The shoulder drives of our robot each need a shaft that carries the motor's magnets and turns the reducer's sun gear. It runs at up to 3,000 rpm with a peak of 3.5 N m. 400 a year.

All positions run back from the shaft's front end. Two 688 bearings (8 × 16 × 5 mm) lie at 0.8 to 5.8 and at 28.2 to 33.2 mm. Their fixed housings, 21 mm across, end at 5.8 and 28.2 mm, and nothing wider than the bearings' inner rings may touch them. The magnet ring has a 40 mm bore, is 49.8 mm across and must lie from 8 to 26 mm.

The sun gear's shank enters from the front: 4.97 mm round for the first 7 mm, then a hexagon 4 mm across flats, to a depth of 13 mm. At the back end, at 34 mm, a sensor magnet 6 mm across and 3 mm thick must sit flush on the axis.

A light rotor lets the joint change speed quickly, so the shaft is 7075-T6, turned from bar and broached for the hexagon.

The magnet ring is bonded on a 39.95 mm barrel against a 42 mm flange at 26 mm. Six 9 mm holes on a 25 mm circle lighten the barrel and leave about 3 mm of rim under the magnets.

The journals are 8.008 mm, a light press in the bearings. Next to each, a 10 mm step 0.5 mm long bears on the inner ring and keeps barrel and flange off the fixed housings.

The sun's shank slides into a 5 mm bore and is bonded there. A press fit would swell the front journal round it. Torque passes through 5 mm of hexagon: with half of each face bearing, 3.5 N m gives about 175 MPa, which 7075 stands.

A pocket 6.1 mm across and 3 mm deep in the back end takes the sensor magnet. It leaves 0.95 mm of wall in the journal.

CAD program (CadQuery, mm):

```python
"""Shoulder rotor shaft, along z. Its front end points up and lies at z = -29, its back end at z = -63; z = 0 is the drive's mounting face."""

import math
import cadquery as cq

BOND = 0.05
LEAD_IN = 0.4
JOURNAL_FIT = 0.008
BEARING_BOND = 0.03

BEARING_WIDTH = 10
ROTOR_BEARING_BORE = 8
GEAR_L = 17
MOTOR_STACK = 18
MOTOR_LENGTH = 28
MOTOR_BORE = 40

DRIVE_LIP = 2
SUN_PILOT = 8
SHIELD_T = 2
SHIELD_BOSS = 3.8
WINDING_GAP = 1
MAGNET_D = 6
MAGNET_H = 3

gear_top = -DRIVE_LIP - BEARING_WIDTH
top = gear_top - GEAR_L
stack_top = top - SHIELD_T - WINDING_GAP - (MOTOR_LENGTH - MOTOR_STACK) / 2
bottom = top - 2 * (SHIELD_T + WINDING_GAP) - MOTOR_LENGTH
inset = SHIELD_T + SHIELD_BOSS

# The shoulder of the rotor shaft that the magnet ring stands on.
magnet_seat = max(stack_top - MOTOR_STACK, bottom + inset + 1.3)

# The diameter of the sun's pilot, the size across the hexagon that drives it, and the length of both.
pilot = ROTOR_BEARING_BORE // 2 + 1
flats = pilot - 1
deep = min(SUN_PILOT + pilot, GEAR_L)

journal = ROTOR_BEARING_BORE + JOURNAL_FIT
barrel = MOTOR_BORE - BOND

# (diameter, z)
profile = [
    (0, top - deep - 2),
    (flats, top - deep - 2),
    (flats, top - SUN_PILOT),
    (pilot, top - SUN_PILOT),
    (pilot, top),
    (journal - 2 * LEAD_IN, top),
    (journal, top - LEAD_IN),
    (journal, top - inset),
    (journal + 2, top - inset),
    (journal + 2, top - inset - 0.5),
    (barrel - 2 * LEAD_IN, top - inset - 0.5),
    (barrel, top - inset - 0.5 - LEAD_IN),
    (barrel, magnet_seat),
    (MOTOR_BORE + 2, magnet_seat),
    (MOTOR_BORE + 2, bottom + inset + 0.5),
    (journal + 2, bottom + inset + 0.5),
    (journal + 2, bottom + inset),
    (journal, bottom + inset),
    (journal, bottom + 0.3),
    (journal - 2 * 0.3, bottom),
    (MAGNET_D + 0.1, bottom),
    (MAGNET_D + 0.1, bottom + MAGNET_H),
    (0, bottom + MAGNET_H),
]

hexagon = (
    cq.Workplane("XY", origin=(0, 0, top - deep - 0.5))
    .polygon(6, (flats + BEARING_BOND) / math.cos(math.pi / 6))
    .extrude(deep + 0.5 - SUN_PILOT)
)

holes = (
    cq.Workplane("XY", origin=(0, 0, bottom))
    .polarArray(round(0.63 * barrel) / 2, 0, 360, 6)
    .circle((round(barrel / 4) - 1) / 2)
    .extrude(top - bottom)
)

shaft = (
    cq.Workplane("XZ")
    .polyline([(d / 2, z) for d, z in profile])
    .close()
    .revolve(360, (0, 0), (0, 1))
    .cut(hexagon)
    .cut(holes)
)

result = shaft
```
